- Raises a proximity sensor off a carriage plate, so that it faces a steel flag on a passing ram.
- Datum: the plate's face, and the line of the sensor's two screws, which runs along the ram's travel.
- Sensor: 34 × 18 × 18 mm, underside 41 mm above the plate, held by two M3 × 25 screws 10.5 mm apart. Its holes are oblong, 6 × 3.4 mm, so that it slides 1.5 mm either way to set its gap to the flag. It reaches 27 mm from that line toward the ram.
- A guide rail's edge runs below the sensor's face, 27 mm from the line and up to 27 mm high.
- A second post stands 68 mm further along the travel.
- The gap to the flag is 1 mm and must not drift.
- Stops of up to 15 m/s²; coolant mist.
- We need 120 a year.

The sensor's height fixes the post's at 41 mm. The post is 18 mm thick, centred on the sensor's screws, so it stays 18 mm away from the rail while the sensor reaches out over it.

Along the travel there is room for almost 68 mm, and the post uses 64. Its two M6 screws stand 48 mm apart, outside the 18 mm wide sensor, so either can be removed without the other. Their heads are sunk 7 mm.

The M3 × 25 screws pass the 18 mm sensor and leave 7 mm for the post, which has blind threads 8 mm deep.

A solid block keeps the 1 mm gap better than a bent bracket of sheet, and 6061 is quick to machine. It is milled lying on its side, stood up for its holes, and anodised.

CAD program (build123d, mm):

```python
"""Sensor post."""

from functools import cache
from build123d import *

TAP_DRILL = {3: 2.5, 4: 3.3, 5: 4.2, 6: 5, 8: 6.8, 12: 10.2, 14: 12}
BLIND = {3: (8, 10), 4: (10, 12.5), 5: (12, 14.5), 6: (14, 17), 8: (18, 22)}  # depth of the thread and of its hole
CLEAR = {3: 3.4, 4: 4.5, 5: 5.5, 6: 6.6, 8: 9}  # ISO 273, medium
HEAD_BORE = 11  # DIN 974 counterbore for M6
BEAM_D = 100
RAM_D = 66
RAIL_T = 24
PLATE_T = 28
PLATE_GAP = 3
PLATE_X = BEAM_D / 2 + RAIL_T + PLATE_GAP
RAM_X = PLATE_X + PLATE_T + PLATE_GAP + RAIL_T + RAM_D / 2
HEAD_DEPTH = 7
SENSOR_SCREW_SPAN = 10.5
SENSOR_SCREW_AT = -10
Z_FLAG = (70, 38, 8)
POST, POST_SCREW_SPAN = (64, 18, RAM_X - PLATE_X - PLATE_T - Z_FLAG[1] / 2), 48


def pair(span):
    return (-span / 2, span / 2)


def spots(places, points, z=0):
    """A place at each point, at height z, in each of the frames."""
    return [place * Pos(x, y, z) for place in places for x, y in points]


HERE = [Location()]
POST_SCREWS, SENSOR_SCREWS = [(x, 0) for x in pair(POST_SCREW_SPAN)], [(SENSOR_SCREW_AT, y) for y in pair(SENSOR_SCREW_SPAN)]
ON_POST = Rot(0, 0, -90) * Pos(-SENSOR_SCREW_AT, 0, POST[2])  # facing the ram's flags


def sink(places, d, depth):
    """Round holes that go in from each place, against its z."""
    with Locations(*places):
        Cylinder(d / 2, depth, align=(Align.CENTER, Align.CENTER, Align.MAX), mode=Mode.SUBTRACT)


def tap(places, size):
    """Blind threads, with the tap drill's hole beyond them."""
    sink(places, size, BLIND[size][0])
    sink(places, TAP_DRILL[size], BLIND[size][1])


def pierce(points, d, thickness):
    sink(spots(HERE, points, thickness), d, thickness)


def counterbore(points, thickness, depth=HEAD_DEPTH, size=6, head=HEAD_BORE):
    pierce(points, CLEAR[size], thickness)
    sink(spots(HERE, points, thickness), head, depth)


def slab(length, width, thickness, at=(0, 0, 0), mode=Mode.ADD):
    with Locations(at):
        Box(length, width, thickness, align=(Align.CENTER, Align.CENTER, Align.MIN), mode=mode)


@cache
def make_sensor_post():
    with BuildPart() as post:
        slab(*POST)
        counterbore(POST_SCREWS, POST[2])
        tap(spots([ON_POST], SENSOR_SCREWS), 3)
    return post.part


result = make_sensor_post()
```
